The last turning piece of a toy gearmotor gathers the force of three planets and hands it to a cross axle; 30,000 are needed a year. Zero is the face that looks at the planets. They are acetal, 2.8 mm wide with 2.6 mm bores, and circle at 6 mm radius; a gate mark of up to 0.6 mm may stand up round each bore. Ahead, a fixed ABS bearing runs from 2.15 to 10.15 mm and narrows from 7.4 to 7.2 mm. The axle is 4.7 mm across with 1.8 mm arms and enters 7.8 mm deep from the front, with a gate mark on its end. The speed is 320 rpm, greased. At stall the torque is 0.15 N m.

Each planet pushes its pin with 0.15 / 0.006 / 3 = 8.3 N at stall. I make the pins 2.4 mm thick, in one piece with a disc 2 mm thick. With the force 2 mm from the root, a pin bears 8.3 x 2 / 1.36 = 12 MPa. That suits nylon, which also runs well in the planets' acetal bores.

The gate marks would rub on the disc, so it is sunk by 0.45 mm round each pin. Together with 0.15 mm of end play this gives the 0.6 mm needed.

The journal tapers from 7.2 to 7.0 mm, which is both draft and a match for the bearing, with 0.1 mm of clearance all round. It ends flush with the bearing at 10.15 mm.

The cross hole is blind, so the axle seats on a floor and can't touch the planets. A 2.5 mm bore in that floor takes the axle's gate mark. The carrier is injection moulded and gated on the disc's edge, between two pins.

The part in build123d (millimetres):

```python
"""Output carrier."""

from math import radians, tan
from build123d import *

U = 8  # hole grid
THICK = 7.8  # an element along its holes
AXLE, AXLE_ARM = 4.7, 1.8  # cross axle
SOCKET, SOCKET_ARM = AXLE - 0.04, AXLE_ARM + 0.02  # cross hole at its narrow ring: it grips two of the axle's tips, and the arms don't wedge it open
SOCKET_FREE = AXLE + 0.15  # across the other two tips, so that the ring springs oval and a hand slides it on
LEAD_IN = 0.3
DRAFT = 0.6
GATE_SUNK, GATE_HOLE = 0.6, 2.5  # room for a gate's vestige beside another piece: its depth, and its width at an axle's end
GRIP_LONG = 2.7  # of a cross hole's ring
JOINER_WEB = 1
OUTPUT = 7.2
SUN = 12
PLANET = 18
PLANETS = 3
FINE = 0.4
ORBIT = FINE * (SUN + PLANET) / 2
PLANET_WIDE = 2.8
PLANET_PIN = 2.4
CARRIER_R = 7.6
END_PLAY = 0.15
FINE_RECESS_R, FINE_RECESS = 2.5, GATE_SUNK - END_PLAY  # in the disc, opposite the planets' gates: its radius and depth
STAGE_2 = -13.1  # rear face of the planets, counted from the bearing's front end
UP = (Align.CENTER, Align.CENTER, Align.MIN)
DOWN = (Align.CENTER, Align.CENTER, Align.MAX)


def turned(*points):
    """A solid of revolution about z, from (r, z) corners."""
    with BuildPart() as solid:
        with BuildSketch(Plane.XZ):
            Polygon(*points, align=None)
        revolve(axis=Axis.Z)
    return solid.part


def cross(across, arm, along_y=None):
    with BuildSketch() as section:
        Rectangle(across + 1, arm)
        Circle(across / 2, mode=Mode.INTERSECT)
        Rectangle(arm, across + 1)
        Circle((along_y or across) / 2, mode=Mode.INTERSECT)
    return section.sketch


def cross_hole(long=THICK, blind=False, tips=SOCKET, arm=SOCKET_ARM):
    """The kit's cross hole, which grips along x. It widens from its ring to a lead-in at its mouth (+z), and at the other end unless it is blind.
    In a blind one the axle seats on its arms, and the vestige of its gate stands free in a bore in the floor."""
    ring = min(GRIP_LONG, long / 2)
    low, high = (-long / 2, ring - long / 2) if blind else (-ring / 2, ring / 2)
    section = cross(tips, arm, SOCKET_FREE)
    with BuildPart() as hole:
        extrude(Pos(0, 0, low) * section, high - low)
        if blind:
            with Locations((0, 0, low)):
                Cylinder(GATE_HOLE / 2, JOINER_WEB, align=DOWN)
        for way in (1,) if blind else (1, -1):
            grown = 2 * (long / 2 - high) * tan(radians(DRAFT + 0.2))
            extrude(Pos(0, 0, way * long / 2) * cross(tips + grown, arm + grown, SOCKET_FREE + grown), way * (high - long / 2), taper=DRAFT + 0.2)
            add(turned((0, way * (long / 2 - 2 * LEAD_IN)), (1.1, way * (long / 2 - 2 * LEAD_IN)), (2.1, way * long / 2), (0, way * long / 2)))
    return hole.part


def carrier(thick):
    """A disc on z = 0 with the planets' pins below it. A recess round each pin clears the vestige of the planet's gate."""
    with BuildPart() as part:
        Cylinder(CARRIER_R, thick, align=UP)
        with PolarLocations(ORBIT, PLANETS):
            Cone(FINE_RECESS_R, FINE_RECESS_R - 0.1, FINE_RECESS, align=UP, mode=Mode.SUBTRACT)
            with Locations((0, 0, FINE_RECESS)):
                Cylinder(PLANET_PIN / 2, FINE_RECESS + PLANET_WIDE + END_PLAY, align=DOWN)
        chamfer(part.edges().group_by(Axis.Z)[0], LEAD_IN)
    return part.part


long = -(STAGE_2 + PLANET_WIDE + END_PLAY)
with BuildPart() as part:
    add(carrier(long - U - END_PLAY))
    add(turned((0, long - U - END_PLAY), (OUTPUT / 2, long - U - END_PLAY), (OUTPUT / 2 - 0.1, long), (0, long)))
    with Locations((0, 0, long - THICK / 2)):
        add(cross_hole(blind=True), mode=Mode.SUBTRACT)

result = part.part
```
